Design the pinion that takes a servo motor's torque, 15 N m at peak and up to 2,600 rpm, to the first gear wheel of a robot's base joint, in grease. All heights are from the motor's face: the shaft is 22 mm thick with an 8 mm key, has a shoulder at 7 mm, and ends at 55 with an M8 thread; the wheel has 86 teeth of module 2 and 20°, lies between 84 and 104 mm, and its axis is 125 mm away, adjustable by 0.1. The pinion goes in with the motor through a hole that narrows to 90 mm, the mesh may have 0.1 mm of play at most, and 100 are made a year.

The centres settle the teeth: 2 x 125 / 2 - 86 = 39, and 82 mm over the tips passes the 90 mm hole. The mesh begins 29 mm beyond the shaft's end, so the teeth stand on a long hub of 42 mm. Inside, the 22 mm bore stops at 56 and opens to 30. On that ledge a washer and the M8 screw pull the pinion against the shaft's shoulder, and the key isn't left to hold it alone.

The teeth are 22 mm wide, 1 mm past the wheel at each side, and thinned by 0.04 mm. With the same on the wheel the play is 0.08.

At peak the tooth force is 15 / 0.039 = 385 N, which is light for quenched and tempered 42CrMo4. So I turn it from treated bar, broach the keyway, grind the bore and hob the teeth last, true to that bore; no quench follows to distort them. The hub lies well under the 73 mm root circle, so the hob runs out freely.

The part in CadQuery (millimetres):

```python
"""J1 pinion."""

import math
import cadquery as cq

MOTOR_SPIGOT_H, MOTOR_SHAFT, MOTOR_SHAFT_L, MOTOR_KEY = 6, 22, 55, 8
RV1_FACE, RV1_HUB_H = 60, 18
PEDESTAL_H = 194
CARRIER_SEAT = 4
TURRET_UNDER = PEDESTAL_H - CARRIER_SEAT + RV1_FACE
TURRET_DECK = 322
MODULE, PINION, GEARS_Z, GEARS_WIDTH, BACKLASH = 2, 39, TURRET_UNDER + RV1_HUB_H, 20, 0.02
SPACER_T = 50


def teeth(module, count, backlash, z):
    """An involute gear of 20 degrees, with a tooth on x."""
    pitch, pressure = module * count / 2, math.radians(20)
    base, root, tip = pitch * math.cos(pressure), pitch - 1.25 * module, pitch + module

    def involute(a):
        return math.tan(a) - a

    def half(r):
        return (math.pi / 2 - backlash) / count + involute(pressure) - involute(math.acos(min(base / r, 1)))

    def spot(r, a):
        return (r * math.cos(a), r * math.sin(a))

    radii, step = [root + (tip - root) * k / 4 for k in range(5)], 2 * math.pi / count
    gear = cq.Workplane("XY", origin=(0, 0, z)).moveTo(*spot(root, -half(root)))
    for k in range(count):
        up = [spot(r, k * step - half(r)) for r in radii]
        down = [spot(r, k * step + half(r)) for r in radii[::-1]]
        gear = (
            gear.spline(up[1:], includeCurrent=True)
            .threePointArc(spot(tip, k * step), down[0])
            .spline(down[1:], includeCurrent=True)
            .threePointArc(spot(root, (k + 0.5) * step), spot(root, (k + 1) * step - half(root)))
        )
    return gear.close()


def keyway_reach(shaft, key):
    """How far a DIN 6885 keyway goes from the axis."""
    return shaft / 2 + 0.4 * key + 0.2


START = MOTOR_SPIGOT_H + 1
FLOOR = MOTOR_SHAFT_L + 1
END = TURRET_DECK + SPACER_T - GEARS_Z + 1
WIDTH = GEARS_WIDTH + 2
HUB = 42
ROOM = 30

hub = cq.Workplane("XY", origin=(0, 0, START)).circle(HUB / 2).extrude(END - WIDTH - START)
gear = teeth(MODULE, PINION, BACKLASH, END - WIDTH).extrude(WIDTH)
bore = cq.Workplane("XY", origin=(0, 0, START)).circle(MOTOR_SHAFT / 2).extrude(FLOOR - START)
room = cq.Workplane("XY", origin=(0, 0, FLOOR)).circle(ROOM / 2).extrude(END - FLOOR)
keyway = cq.Workplane("XY", origin=(0, 0, START)).box(
    keyway_reach(MOTOR_SHAFT, MOTOR_KEY), MOTOR_KEY, FLOOR - START, centered=(False, True, False)
)

result = (
    hub.union(gear)
    .cut(bore)
    .cut(room)
    .faces("<Z")
    .edges()
    .chamfer(0.5)
    .cut(keyway)
)
```
